Design the end piece by which a stepper motor is bolted to a machine. It also holds the front bearing. Heights are from the front end of the stator stack.

- Mounting face at 15 mm: NEMA 34, 86 mm square, four 6.5 mm holes on a 69.6 mm square, with M6 socket heads behind them. Pilot 73 mm h7, 2 mm high.
- Stator bore 50 mm H6. The bearing must be true to it, for a rotor gap of 0.1 mm. The rotor ends 4.5 mm inside the stack.
- Bearing 35 mm outside, from 2.5 to 13.5 mm, held both ways. Its inner ring is 21.4 mm across and must be reachable from the front by a press tool.
- Four M4 tie screws at (25, 38.7) from the axis and every 90° on. Their heads, 8 mm across and 3.1 mm high, stay below the mounting face.
- Winding insulation reaches 11.6 mm high, within 37.8 mm of the axis across its flats. Its round opening is 53 mm across.
- Loads: 359 N across the bearing, 225 N along it either way, another 60 N outward from a spring at the rear bearing, 8.5 N m reaction.
- 50,000 a year.

Two faces must agree here: the pilot that meets the machine and the seat that centres the rotor. I cast the cover in A380 and turn it from both sides, holding the pilot within 0.05 mm of the seat. The 49.98 mm spigot is cut together with the seat, within 0.025 mm.

Outward thrust lands on a shoulder at 13.5 mm. Inward thrust lands on a DIN 472 circlip in a 37 x 1.6 mm groove at the bearing's other side. The 20.5 mm shaft hole lets a tube press on the inner ring.

The ears are 8 mm thick. Behind them the body narrows to recessed corners, and the fillet is only 1 mm so that M6 heads sit flat. Notches 3.6 mm deep sink the tie screw heads. The winding room is 12 mm deep, which clears the insulation by 0.4 mm and leaves a 3 mm front wall. Eight pockets thin the bearing boss.

CAD program (build123d, mm):

```python
"""Front cover."""

import functools
import math
from build123d import *

FRAME = 86
FLAT_WIDTH = 57
RECESS_RADIUS = 7
EDGE_RADIUS = 4.5
REAR_LENGTH = 18
STACK_LENGTH = 83
FRONT_LENGTH = 15
TIE_AT = (25, 38.7)  # one tie screw; the others follow every 90 degrees
TIE_CLEARANCE = 4.5
MOUNT_PITCH = 69.6
MOUNT_HOLE = 6.5
EAR_THICKNESS = 8
EAR_RADIUS = 5
EAR_FILLET = 1  # leaves a flat seat for an M6 socket head
HEAD_NOTCH_WIDTH = 9
HEAD_NOTCH_DEPTH = 3.6
PILOT_D = 73  # h7
PILOT_HEIGHT = 2
POLES = 8
BORE = 50  # H6
CORE_LENGTH = 16.5
MAGNET_THICKNESS = 4
COLLAR_WIDTH = 2.5
SPACER_LENGTH = 4.5
BEARING_D = 35  # 6202
HOUSING_D = BEARING_D + 0.01  # H6
BEARING_WIDTH = 11
CIRCLIP_GROOVE_D, CIRCLIP_GROOVE_WIDTH = 37, 1.6  # DIN 472; the circlip is 1.5 thick, so the bearing can shift 0.1 inward
LEAD_IN = 0.5  # chamfer on the bearing bore, the spigot and the pilot
DRAFT = 1  # degrees, outside
CORE_DRAFT = 2  # degrees, inside
STOCK = 0.4  # on faces that are turned
COVER_WALL = 3
ROOM = 39.1  # axis to the flats of the winding room
ROOM_CORNER = 3
ROOM_FILLET = 0.8
SPIGOT_D = BORE - 0.02  # centres the cover in the stator's bore
SPIGOT_LENGTH = 3.5  # 3 of it is land, on six sheets
SPIGOT_RUN_OUT = 0.5  # it is turned on past the rim, so its root needs no undercut
BOSS_POCKETS = 8
BOSS_POCKET_R, BOSS_POCKET_WIDTH, BOSS_POCKET_ARC, BOSS_POCKET_DEPTH = 21.4, 3.6, 26, 11.5
LOBE_CORE_D = 3.8  # cored holes that thin the corners
RELIEF_D, RELIEF_DEPTH = 29, 0.6  # keeps the floor off the bearing's inner ring
SHAFT_HOLE = 20.5  # lets the press's tube bear on the front bearing's inner ring
POLE_ANGLE = 360 / POLES
STACK_END = REAR_LENGTH + STACK_LENGTH
NECK_LENGTH = FRONT_LENGTH - EAR_THICKNESS
MAGNET_STACK = 2 * CORE_LENGTH + MAGNET_THICKNESS
ROTOR_Z = REAR_LENGTH + STACK_LENGTH / 2 - MAGNET_STACK
ROTOR_END = ROTOR_Z + 2 * MAGNET_STACK
FRONT_BEARING_Z = ROTOR_END + COLLAR_WIDTH + SPACER_LENGTH
FRONT_SEAT_DEPTH = FRONT_BEARING_Z + BEARING_WIDTH - STACK_END
CIRCLIP_GROOVE_Z = FRONT_BEARING_Z - CIRCLIP_GROOVE_WIDTH
UP = (Align.CENTER, Align.CENTER, Align.MIN)


def tan(degrees):
    return math.tan(math.radians(degrees))


def turned(point, degrees):
    """A point of the cross-section, turned about the axis."""
    v = Vector(*point).rotate(Axis.Z, degrees)
    return v.X, v.Y


TIE_HOLES = [turned(TIE_AT, a) for a in range(0, 360, 90)]
MOUNT_HOLES = [turned((MOUNT_PITCH / 2, MOUNT_PITCH / 2), a) for a in range(0, 360, 90)]
SPARE_HOLES = [(-x, y) for x, y in TIE_HOLES]


def frame_outline(grow=0.0):
    """The square with its four recessed corners."""
    with BuildSketch() as outline:
        Rectangle(FRAME + 2 * grow, FLAT_WIDTH + 2 * grow)
        Rectangle(FLAT_WIDTH + 2 * grow, FRAME + 2 * grow)
        fillet(outline.vertices().sort_by_distance((0, 0, 0))[:4], RECESS_RADIUS - grow)
        fillet(outline.vertices().sort_by_distance((0, 0, 0))[-8:], EDGE_RADIUS + grow)
    return outline.sketch


def octagon(flats, corner=0.0):
    """An octagon with a side behind each pole; flats is the distance from the axis."""
    with BuildSketch() as outline:
        RegularPolygon(flats, POLES, major_radius=False, rotation=POLE_ANGLE / 2)
        if corner:
            fillet(outline.vertices(), corner)
    return outline.sketch


def winding_room(depth):
    """What the die's core takes out of a cover: the room for the end turns, round the bearing boss. The rim is z = 0, and +z goes in."""
    with BuildPart() as room:
        with BuildSketch(Plane.XY.offset(-STOCK)):
            add(octagon(ROOM, ROOM_CORNER))
        extrude(amount=depth + STOCK, taper=CORE_DRAFT)
        with Locations((0, 0, -STOCK)):
            foot = SPIGOT_D / 2 + STOCK
            Cone(foot, foot + (depth + STOCK) * tan(CORE_DRAFT), depth + STOCK, align=UP, mode=Mode.SUBTRACT)
        fillet(room.faces().sort_by(Axis.Z)[-1].edges(), ROOM_FILLET)
        with Locations(*[(x, y, -STOCK) for x, y in TIE_HOLES + SPARE_HOLES]):
            Cone(LOBE_CORE_D / 2, LOBE_CORE_D / 2 - (depth - 2) * tan(CORE_DRAFT), depth - 2, align=UP)
        fillet(room.edges(Select.LAST).group_by(Axis.Z)[-1], ROOM_FILLET)
    return room.part


def raw_spigot():
    """The boss's end as cast, where it stands out of the rim."""
    foot, height = SPIGOT_D / 2 + STOCK, SPIGOT_LENGTH
    with BuildPart() as spigot:
        with Locations((0, 0, -STOCK - height)):
            Cone(foot - height * tan(CORE_DRAFT), foot, height, align=UP)
    return spigot.part


def boss_cores(seat):
    """The cored bearing bore, with its relief, and the pockets that thin the boss."""
    top = -SPIGOT_LENGTH - STOCK
    mouth, floor = BEARING_D / 2 - STOCK * 0.75, seat - STOCK
    with BuildPart() as cores:
        with BuildSketch(Plane.XZ) as section:
            Polygon((0, top), (mouth, top), (mouth - (floor - top) * tan(CORE_DRAFT), floor), (RELIEF_D / 2, floor),
                    (RELIEF_D / 2 - RELIEF_DEPTH - STOCK, seat + RELIEF_DEPTH), (0, seat + RELIEF_DEPTH), align=None)
            fillet(section.vertices().sort_by(Axis.X)[-2], ROOM_FILLET)
        revolve(axis=Axis.Z)
        with BuildSketch(Plane.XY.offset(top)):
            for k in range(BOSS_POCKETS):
                SlotArc(Edge.make_circle(BOSS_POCKET_R, Plane.XY, (k + 0.5) * POLE_ANGLE - BOSS_POCKET_ARC / 2, (k + 0.5) * POLE_ANGLE + BOSS_POCKET_ARC / 2), BOSS_POCKET_WIDTH)
        extrude(amount=BOSS_POCKET_DEPTH, dir=(0, 0, 1), taper=CORE_DRAFT + 1)
        fillet(cores.edges().filter_by_position(Axis.Z, top + BOSS_POCKET_DEPTH - 0.1, top + BOSS_POCKET_DEPTH + 0.1).filter_by(Plane.XY), ROOM_FILLET)
    return cores.part


def turned_inside(seat):
    """What one chucking takes off a cover: rim, spigot, bearing bore and its shoulder."""
    spigot, bore, top = SPIGOT_D / 2, HOUSING_D / 2, -SPIGOT_LENGTH
    with BuildPart() as chips:
        with BuildSketch(Plane.XZ):
            Polygon((0, top - 1), (FRAME, top - 1), (FRAME, 0), (spigot + 2, 0), (spigot + 2, SPIGOT_RUN_OUT),
                    (spigot, SPIGOT_RUN_OUT), (spigot, top + LEAD_IN), (spigot - LEAD_IN, top),
                    (bore + LEAD_IN, top), (bore, top + LEAD_IN), (bore, seat), (0, seat), align=None)
        revolve(axis=Axis.Z)
    return chips.part


def front_skin():
    """Flange and neck, drafted both ways from the back of the ears."""
    parting = Plane.XY.offset(NECK_LENGTH)
    with BuildPart() as envelope:
        with BuildSketch(parting) as square:
            RectangleRounded(FRAME, FRAME, EAR_RADIUS)
        extrude(amount=EAR_THICKNESS + STOCK, taper=DRAFT)
        extrude(-square.sketch.face(), NECK_LENGTH + STOCK, taper=DRAFT)
    with BuildPart() as skin:
        with BuildSketch(parting):
            Rectangle(FRAME + 10, FRAME + 10)
        extrude(amount=FRONT_LENGTH)
        neck = frame_outline(grow=0.1).face().moved(parting.location)
        extrude(-neck, NECK_LENGTH + STOCK, taper=DRAFT)
        fillet(skin.faces().filter_by(Plane.XY).sort_by(Axis.Z)[1].inner_wires()[0].edges(), EAR_FILLET)
        add(envelope.part, mode=Mode.INTERSECT)
        with Locations((0, 0, FRONT_LENGTH + STOCK)):
            Cone(PILOT_D / 2 + STOCK, PILOT_D / 2 + STOCK - PILOT_HEIGHT * tan(CORE_DRAFT), PILOT_HEIGHT, align=UP)
        fillet(skin.faces().filter_by(Plane.XY).sort_by(Axis.Z)[-2].inner_wires()[0].edges(), ROOM_FILLET)
        with BuildSketch(Plane.XY.offset(FRONT_LENGTH + STOCK), mode=Mode.PRIVATE) as notches:  # for the tie screws' heads
            with Locations(*[Rot(0, 0, a) for a in range(0, 360, 90)]):
                with Locations((TIE_AT[0], TIE_AT[1] + HEAD_NOTCH_WIDTH / 2)):
                    SlotCenterToCenter(HEAD_NOTCH_WIDTH, HEAD_NOTCH_WIDTH, rotation=90)
        for notch in notches.sketch.faces():
            extrude(-notch, HEAD_NOTCH_DEPTH + STOCK, taper=CORE_DRAFT, mode=Mode.SUBTRACT)
    return skin.part


def ear_cores():
    """The mounting holes as cast, to be drilled out."""
    mouth = MOUNT_HOLE / 2 - STOCK
    with BuildPart() as cores:
        with Locations(*[(x, y, NECK_LENGTH) for x, y in MOUNT_HOLES]):
            Cone(mouth - EAR_THICKNESS * tan(CORE_DRAFT), mouth, EAR_THICKNESS + STOCK, align=UP)
    return cores.part


@functools.cache
def front_casting():
    with BuildPart() as casting:
        add(front_skin())
        add(raw_spigot())
        add(winding_room(FRONT_LENGTH - COVER_WALL), mode=Mode.SUBTRACT)
        add(boss_cores(FRONT_SEAT_DEPTH), mode=Mode.SUBTRACT)
        add(ear_cores(), mode=Mode.SUBTRACT)
    return casting.part


pilot, top = PILOT_D / 2, FRONT_LENGTH + PILOT_HEIGHT
with BuildPart() as cover:
    add(front_casting())
    add(turned_inside(FRONT_SEAT_DEPTH), mode=Mode.SUBTRACT)
    with BuildSketch(Plane.XZ):  # NEMA 34 face and pilot
        Polygon((0, top), (pilot - LEAD_IN, top), (pilot, top - LEAD_IN), (pilot, FRONT_LENGTH), (FRAME, FRONT_LENGTH), (FRAME, top + 1), (0, top + 1), align=None)
    revolve(axis=Axis.Z, mode=Mode.SUBTRACT)
    with Locations((0, 0, CIRCLIP_GROOVE_Z - STACK_END)):
        Cylinder(CIRCLIP_GROOVE_D / 2, CIRCLIP_GROOVE_WIDTH, align=UP, mode=Mode.SUBTRACT)
    Hole(SHAFT_HOLE / 2)
    with Locations(*MOUNT_HOLES):
        Hole(MOUNT_HOLE / 2)
    with Locations(*TIE_HOLES):
        Hole(TIE_CLEARANCE / 2)

result = cover.part
```
